On a seated exhibit figure a bare tube shows between the hip and the thigh's cover. A ring is wanted there that makes the leg look as if it grows out of the hip.

Distances along the thigh, from the hip axis:
- Hip: a drum of 66 mm radius, lying across the thigh.
- Thigh cover: begins at 106 mm, with a radius of 61 mm.
- Tube: 40 mm across, with an M4 thread at 83 mm on its inner side and another on its outer side. The ring's screw goes into the inner one.
- Pelvis: a fixed shell beside the ring, on the inner side, 60 mm from the tube's axis.
- The ring carries nothing but itself, but visitors will grab it. It must not turn or slide.
- Every gram hangs on the hip's friction clamp, so keep it light.
- It should look machined, with some relief on its rim.
- It slides on from the hip's end of the tube, before the leg is fitted.
- 20 a year, the same for left and right.

Light and machined-looking means aluminium, turned from bar. The ring fills the gap from 66.2 to 100 mm. It just clears the drum, and 6 mm stay open before the cover. At 62 mm radius it stands 1 mm proud of the cover, so the two needn't match exactly.

Three grooves, 3 mm wide and deep, give the rim its relief. A flat on each side, 55 mm from the axis, interrupts them. The inner one is needed for room too: the full radius would run 2 mm into the pelvis, and the flat clears it by 5 mm. The flat also gives the M4 screw a level seat for its countersunk head. From there it reaches 35 mm down to the tube, and one screw stops both turning and sliding.

A solid ring would be needlessly heavy. Six holes, 24 mm across and 22 mm deep plus the drill's point, take out 0.18 kg. They are drilled from the cover's end, where they hardly show, and are clocked so that the screw passes midway between two of them.

The model, in FreeCAD:

```python
"""Thigh collar."""

import math
import FreeCAD as App
import Part
from FreeCAD import Vector


def polar(r, angle, about=(0, 0)):
    return about[0] + r * math.cos(math.radians(angle)), about[1] + r * math.sin(math.radians(angle))


def ring(r, count, start=0):
    return [polar(r, start + 360 * k / count) for k in range(count)]


LEG_ROD = 40
SLIP = 0.1
THIGH_COLLAR_R = 62
THIGH_COLLAR_END = 100
THIGH_COLLAR_ROWS = (83,)
THIGH_FLAT = 55
HIP_D = 132
CLEAR = {2: 2.4, 3: 3.4, 4: 4.5, 5: 5.5, 6: 6.6, 8: 9, 10: 11}  # ISO 273, medium
SUNK = 2.24  # ISO 10642: head over thread


def turned(profile):
    """A closed profile (radius, height), revolved about the z axis."""
    points = [Vector(x, 0, z) for x, z in profile]
    face = Part.Face(Part.makePolygon(points + points[:1]))
    return face.revolve(Vector(0, 0, 0), Vector(0, 0, 1), 360)


def drill(spots, along, d, depth, through=True, sink=0):
    """Tools for holes from the spots; sink is a countersink's diameter."""
    mouth = [(sink / 2, 0), (d / 2, (sink - d) / 2)] if sink else [(d / 2, 0)]
    floor = (0, depth) if through else (0, depth + 0.3 * d)
    tool = turned([(0, 0), *mouth, (d / 2, depth), floor])
    turn = App.Rotation(Vector(0, 0, 1), along)
    return [tool.transformed(App.Placement(spot, turn).toMatrix()) for spot in spots]


def grooves(r, heights, flat):
    """Tools for three turned grooves, which a flat on each side interrupts."""
    tools = [turned([(r - 3, z - 1.5), (r + 1, z - 1.5), (r + 1, z + 1.5), (r - 3, z + 1.5)]) for z in heights]
    low, high = min(heights) - 12, max(heights) + 12
    for x in (flat, -r - 1):
        tools.append(Part.makeBox(r + 1 - flat, 2 * r, high - low, Vector(x, -r, low)))
    return tools


def sleeve_collar(r, z0, z1, edge):
    bore = (LEG_ROD + SLIP) / 2
    return turned([(bore + 0.5, z0), (r - 1, z0), (r, z0 + 1), (r, z1 - edge), (r - edge, z1), (bore + 0.5, z1), (bore, z1 - 0.5), (bore, z0 + 0.5)])


part = sleeve_collar(THIGH_COLLAR_R, HIP_D / 2 + 0.2, THIGH_COLLAR_END, 2)
for tool in grooves(THIGH_COLLAR_R, (75, 83, 91), THIGH_FLAT):
    part = part.cut(tool)

cross_holes = drill([Vector(THIGH_FLAT, 0, z) for z in THIGH_COLLAR_ROWS], Vector(-1, 0, 0), CLEAR[4], THIGH_FLAT - LEG_ROD / 2 + 1, sink=4 * SUNK + 1)
lightening = drill([Vector(x, y, THIGH_COLLAR_END) for x, y in ring(40, 6, 30)], Vector(0, 0, -1), 24, 22, through=False)
for tool in cross_holes + lightening:
    part = part.cut(tool)

result = part
Part.show(result)
```
